A robot's lower arm can be driven or leant against fixtures and workpieces, and its front needs a soft pad to take such knocks; it isn't one of the joints' end stops. The pad sits on a flat raised face of the cast aluminium arm, 67 mm wide and 71 high, with an M6 thread in its centre, and is held by a cap screw with a 10 mm head, 6 high, over a bought sleeve that is 9 mm outside and 3 long below a collar 13 mm across and 1 thick. Oil and weld dust get on it, and the yearly need is 500.

The screw head must not be what touches the fixture first. On its sleeve the head ends 10 mm above the arm's face, so the pad is 14 mm thick and the head lies 4 mm behind its front, in a round well, 14 mm across at its floor. A pad 11 mm thick would leave only 1 mm: in NBR of 60 Shore A it gives that up at about 2 kN and has then taken only 1 J, while 50 kg of arm at 0.25 m/s bring 1.6 J, so the steel head would strike the fixture after all. At 14 mm the rubber is also softer, about 1.4 kN for each millimetre: the 1.6 J press it in by 1.5 mm, and it takes about 11 J before the head is reached. An M6 button head screw, 3.3 mm high, would leave 3.7 mm behind the thinner pad, but the thicker one does it with the cap screw that is given.

Under the collar the rubber is 3.4 mm thick. The sleeve stops the collar at 3 mm, which pinches the rubber by 0.4 mm and gives the screw a hard seat. It doesn't allow the screw's full torque: the sleeve's foot, 9 mm outside and 6.4 inside, covers 31 mm² of the arm's aluminium, and the 10 kN of a fully tightened M6 of class 8.8 would press on it with 320 MPa, where the casting yields at about 200. So the screw is set to 4 N m with thread locker, which gives about 4 kN and 130 MPa. The hole for the sleeve is 9.2 mm.

At 62 by 66 mm the pad stays inside the raised face all round. Its corners are rounded to 6 mm and its front edges bevelled, so a sliding part doesn't catch and peel it. I use NBR because of the oil, pressed in a shut mould, which forms the well and the hole as well.

The model, in build123d:

```python
"""Elbow buffer."""

import math
from collections import namedtuple
from build123d import *

DRAFT = math.tan(math.radians(1.5))
ADD = Mode.ADD
CUT = Mode.SUBTRACT
O = (0, 0)


def polar(radius, angle, about=O):
    return about[0] + radius * math.cos(math.radians(angle)), about[1] + radius * math.sin(math.radians(angle))


def bearing_of(a, b):
    return math.degrees(math.atan2(b[1] - a[1], b[0] - a[0]))


def level(axis, w):
    """The sketch plane across an axis: (y, z) across x, (x, z) across y, (x, y) across z, or a plane's own."""
    return axis.offset(w) if isinstance(axis, Plane) else {"x": Plane.YZ.offset(w), "y": Plane.XZ.offset(-w), "z": Plane.XY.offset(w)}[axis]


def point(axis, spot, w):
    return level(axis, w).from_local_coords((*spot, 0))


def way_of(axis, inner, outer):
    return (point(axis, O, outer) - point(axis, O, inner)).normalized()


def rounded(*corners):
    """An outline from a polygon's corners (u, v, radius), counterclockwise."""
    circles = []
    for before, (u, v, r), after in zip(corners[-1:] + corners[:-1], corners, corners[1:] + corners[:1]):
        heading = bearing_of(before, (u, v))
        turn = (bearing_of((u, v), after) - heading + 180) % 360 - 180
        r = math.copysign(r, turn)
        circles.append((*polar(r / math.cos(math.radians(turn / 2)), heading + turn / 2 + 90, (u, v)), r))
    return circles


def oblong(u0, u1, v0, v1, r):
    return rounded((u0, v0, r), (u1, v0, r), (u1, v1, r), (u0, v1, r))


def outline_wire(circles, grow=0):
    """The line that a belt takes round circles (u, v, radius), counterclockwise; a negative radius is a hollow corner."""
    if len(circles) == 1:
        return Wire.make_circle(circles[0][2] + grow, Plane(origin=(*circles[0][:2], 0)))
    normals = [bearing_of(a, b) - math.degrees(math.acos((a[2] - b[2]) / math.dist(a[:2], b[:2]))) for a, b in zip(circles, circles[1:] + circles[:1])]
    arcs = []
    for (u, v, r), start, end in zip(circles, normals[-1:] + normals[:-1], normals):
        sweep = (end - start) % 360 if r > 0 else -((start - end) % 360)
        radius = math.copysign(max(math.copysign(1, r) * (r + grow), 1), r)
        centre = polar((r + grow - radius) / math.cos(math.radians(sweep / 2)), start + sweep / 2, (u, v))
        arcs.append([polar(radius, start + sweep * share, centre) for share in (0, 0.5, 1)])
    return Wire([edge for arc, after in zip(arcs, arcs[1:] + arcs[:1]) for edge in (Edge.make_three_point_arc(*arc), Edge.make_line(arc[2], after[0]))])


def pad(axis, circles, *levels, mode=ADD):
    """An outline raised along an axis through levels: w, or (w, how far the outline has grown there)."""
    sections = [level(axis, w) * Face(outline_wire(circles, grow)) for w, grow in (at if isinstance(at, tuple) else (at, 0) for at in levels)]
    loft(sections, ruled=True, mode=mode)


def boss(axis, spots, d, root, top, mode=ADD, draft=DRAFT):
    """Round bosses, d across at the top, drafted toward the root."""
    way, high = way_of(axis, root, top), abs(top - root)
    planes = [Plane(point(axis, spot, root), z_dir=way) for spot in spots]
    add([Solid.make_cone(d / 2 + draft * high, d / 2, high, plane) if draft else Solid.make_cylinder(d / 2, high, plane) for plane in planes], mode=mode)


def rod(axis, spots, d, start, end, mode=ADD):
    boss(axis, spots, d, start, end, mode, draft=0)


Size = namedtuple("Size", "bore outer width")
BUFFER_SLEEVE = Size(6.4, 9, 3)
BUFFER_FLOOR = 3.4
BUFFER_SIZE = (62, 66, 14)  # the screw's head ends at 10, so the rubber can give 4 before it is reached

wide, high, thick = BUFFER_SIZE
with BuildPart() as buffer:
    pad("z", oblong(-wide / 2, wide / 2, -high / 2, high / 2, 6), 0, (thick - 4, -0.3), (thick, -5))
    pad("z", [(0, 0, 7)], BUFFER_FLOOR, (thick, 0.5), mode=CUT)
    rod("z", [O], BUFFER_SLEEVE.outer + 0.2, 0, thick, CUT)

result = buffer.part
```
